- Carries the spindle, lamp and circuit board of an optical encoder on the back of a motor. 12,000 a year.
- Datum: seat on the motor, z = 0, z rearward.
- Motor: 80 square seat, register 72 × 3 deep with O-ring, four M4 threads on a 90 circle from 41°. A 38 mm coupling turns up to z = −1; its 13.6 collar reaches the first bearing.
- Spindle bearings: two, 10 × 19 × 5, from z = 2 to 16. Their outer rings stay locked under a 25 N spring preload.
- Code disc: 52 across, z = 19.5 to 20.5. It runs 0.5 from a grating under the board, so heights matter to 0.02.
- Board: underside at z = 23.8, three M2.5 screws at radius 31 and 30°, 150°, 270°.
- Lamp: 6 diameter, foot at z = 8, radius 21, 0°.
- Cover: seats at z = 7, bore 72.2 with O-ring, four M3 screws on a 90 circle from 55°.
- IP67, about 90 °C.

The disc's gap depends on the bearing seat and the board's posts, so one piece should carry both. It is die-cast in A380, with about 0.5 of stock where it is turned.

A web 4.2 thick carries a hub of 26 diameter. The bearing seat is 19.03, which leaves 0.03 for retaining compound: the rings are bonded in while the spring holds them, and no press fit squeezes these thin bearings. A lip of 17 bore stops the first ring at z = 2 and lets the coupling's collar through.

Three posts rise to z = 23.8 and are faced in one cut. They are 6 mm at the top and clear the disc by 1.8. Draft of 2.3° widens them towards the web.

Both faces of the 7 mm flange have a 71.94 spigot for an O-ring. One centres the unit on the motor, the other centres the cover. The lamp sits 3 deep in its own boss, which is cored from behind to keep the wall even.

CAD program (build123d, mm):

```python
"""Encoder base."""

import math
from functools import cache
from build123d import *

STOCK = 0.5
CAST_R = 0.8
LEAD_IN = 0.5
PITCH = {2.5: 0.45, 3: 0.5, 4: 0.7, 5: 0.8, 8: 1.25}
TAP_DRILL = {2.5: 2.05, 3: 2.5, 4: 3.3, 5: 4.2, 8: 6.8}
CLEAR = {2.5: 2.9, 3: 3.4, 4: 4.5, 5: 5.5, 8: 9}
DRILL_POINT = 140
SPIGOT_PLAY = 0.06
BOSS_D = 10
ENCODER, ENCODER_CORNER, BASE_T = 80, 11.5, 7
ENCODER_PCD, BASE_SCREW_ANGLE, COVER_SCREW_ANGLE = 90, 41, 55
REGISTER_D = 72
REGISTER_L = 2.6
REGISTER_WALL = 3
BASE_WEB, BASE_HUB_D, BASE_HUB_END, BASE_LIP_D = (0.8, 5), 26, 16.5, 17
SPINDLE_BEARING, SPINDLE_BEARING_AT = (10, 19, 5), 2  # 6800
SPINDLE_SEAT_D = SPINDLE_BEARING[1] + 0.03  # the outer rings are bonded in under the spring's preload
TRACK_R = 21
LAMP_D = 6
LAMP_BOSS_TOP = 11
LAMP_DEEP = 3
POST_D, POST_R, POST_ANGLES, POST_TOP = 6, 31, (30, 150, 270), 23.8


def tan(angle):
    return math.tan(math.radians(angle))


def polar(radius, angle):
    return radius * math.cos(math.radians(angle)), radius * math.sin(math.radians(angle))


def circle_of(diameter, first, count=4):
    return [polar(diameter / 2, first + 360 / count * k) for k in range(count)]


def level(z):
    return Plane.XY.offset(z)


def half_section(*points):
    """A closed outline of (radius, z), to be revolved about z. A third figure rounds that corner."""
    with BuildSketch(Plane.XZ) as section:
        with BuildLine():
            Polyline(*[point[:2] for point in points], close=True)
        make_face()
        for r, z, radius in (point for point in points if len(point) == 3):
            fillet(section.vertices().sort_by_distance((r, z, 0))[0], radius)
    return section.sketch


def drill_depth(d, thread):
    return thread + 3 * PITCH[d]


def drilled(d, deep):
    """A blind hole, from z = 0 down."""
    with BuildPart() as hole:
        revolve(half_section((0, 0), (d / 2, 0), (d / 2, -deep), (0, -deep - d / 2 / tan(DRILL_POINT / 2))), Axis.Z)
    return hole.part


def tapped(d, thread):
    """A blind tapped hole, from z = 0 down."""
    with BuildPart() as hole:
        add(drilled(TAP_DRILL[d], drill_depth(d, thread)))
        Cylinder(d / 2, thread, align=(Align.CENTER, Align.CENTER, Align.MAX))
    return hole.part


def facing_up(points, z):
    return [Location((x, y, z)) for x, y in points]


BASE_SCREWS = circle_of(ENCODER_PCD, BASE_SCREW_ANGLE)
COVER_SCREWS = circle_of(ENCODER_PCD, COVER_SCREW_ANGLE)
POSTS = [polar(POST_R, angle) for angle in POST_ANGLES]
POST_THREAD = 6


def encoder_outline(z):
    near, far = ENCODER / 2 - ENCODER_CORNER, ENCODER / 2
    with BuildSketch(level(z)) as outline:
        Polygon((far, near), (near, far), (-near, far), (-far, near), (-far, -near), (-near, -far), (near, -far), (far, -near), align=None)
        fillet(outline.vertices(), 2)
    return outline.sketch


@cache
def base_casting():
    """The encoder base as cast; the die parts at its front face."""
    register, rear, nose = REGISTER_D / 2, BASE_T + STOCK, -REGISTER_L - STOCK
    hub, seat, end = BASE_HUB_D / 2, SPINDLE_BEARING[1] / 2 - 0.3, BASE_HUB_END
    with BuildPart() as casting:
        extrude(encoder_outline(-STOCK), amount=rear + STOCK, taper=2)
        revolve(half_section((0, nose), (register + 0.3, nose), (register + STOCK, -STOCK, CAST_R), (register + 2, -STOCK), (register + 2, rear),
                             (register + STOCK, rear, CAST_R), (register + 0.3, rear + REGISTER_L), (0, rear + REGISTER_L)), Axis.Z)
        inner = register - REGISTER_WALL
        revolve(half_section((0, nose), (inner, nose), (inner - 0.6, BASE_WEB[0], CAST_R), (0, BASE_WEB[0])), Axis.Z, mode=Mode.SUBTRACT)
        revolve(half_section((0, BASE_WEB[1]), (inner - 0.6, BASE_WEB[1], CAST_R), (inner, rear + REGISTER_L), (0, rear + REGISTER_L)), Axis.Z, mode=Mode.SUBTRACT)
        revolve(half_section((0, BASE_WEB[0]), (hub + 1.5, BASE_WEB[0]), (hub + 1.5, BASE_WEB[1]), (hub + 0.5, BASE_WEB[1], CAST_R), (hub, end), (0, end)), Axis.Z)
        with BuildSketch(level(BASE_WEB[1])):
            with Locations(POSTS):
                Circle(POST_D / 2 + 0.8)
        extrude(amount=POST_TOP + STOCK - BASE_WEB[1], taper=2.3)
        with BuildSketch(level(BASE_WEB[1])):
            with Locations((TRACK_R, 0)):
                Circle(BOSS_D / 2 + 0.4)
        extrude(amount=LAMP_BOSS_TOP - BASE_WEB[1], taper=4)
        with BuildSketch(level(BASE_WEB[0])):  # the lamp's boss is cored from behind
            with Locations((TRACK_R, 0)):
                Circle(LAMP_D / 2)
        extrude(amount=BASE_WEB[1] - BASE_WEB[0], taper=6, mode=Mode.SUBTRACT)
        revolve(half_section((0, BASE_WEB[0]), (BASE_LIP_D / 2 - 0.6, BASE_WEB[0]), (BASE_LIP_D / 2 - 0.4, SPINDLE_BEARING_AT + STOCK),
                             (seat - 0.5, SPINDLE_BEARING_AT + STOCK), (seat, end), (0, end)), Axis.Z, mode=Mode.SUBTRACT)
    return casting.part


out, spigot, seat = ENCODER, (REGISTER_D - SPIGOT_PLAY) / 2, SPINDLE_SEAT_D / 2
with BuildPart() as base:
    add(base_casting())
    # turned from the front: seat face and pilot; from the rear: the cover's face and spigot
    revolve(half_section((0, -REGISTER_L), (spigot - LEAD_IN, -REGISTER_L), (spigot, LEAD_IN - REGISTER_L), (spigot, 0), (out, 0), (out, -9), (0, -9)),
            Axis.Z, mode=Mode.SUBTRACT)
    revolve(half_section((spigot, BASE_T), (out, BASE_T), (out, POST_TOP + 5), (0, POST_TOP + 5), (0, POST_TOP), (spigot - 1, POST_TOP),
                         (spigot - 1, BASE_T + REGISTER_L + STOCK), (spigot, BASE_T + REGISTER_L - STOCK)), Axis.Z, mode=Mode.SUBTRACT)
    revolve(half_section((0, 0), (BASE_LIP_D / 2, 0), (BASE_LIP_D / 2, SPINDLE_BEARING_AT), (seat, SPINDLE_BEARING_AT), (seat, BASE_HUB_END - 0.4),
                         (seat + 0.4, BASE_HUB_END), (0, BASE_HUB_END)), Axis.Z, mode=Mode.SUBTRACT)
    with Locations(facing_up(BASE_SCREWS, BASE_T)):
        Hole(CLEAR[4] / 2)
    with Locations(facing_up(COVER_SCREWS, BASE_T)):
        Hole(3 / 2)  # M3, through
    with Locations(facing_up(POSTS, POST_TOP)):
        add(tapped(2.5, POST_THREAD), mode=Mode.SUBTRACT)
    with Locations((TRACK_R, 0, LAMP_BOSS_TOP)):
        Hole(LAMP_D / 2 + 0.05, LAMP_DEEP)

result = base.part
```
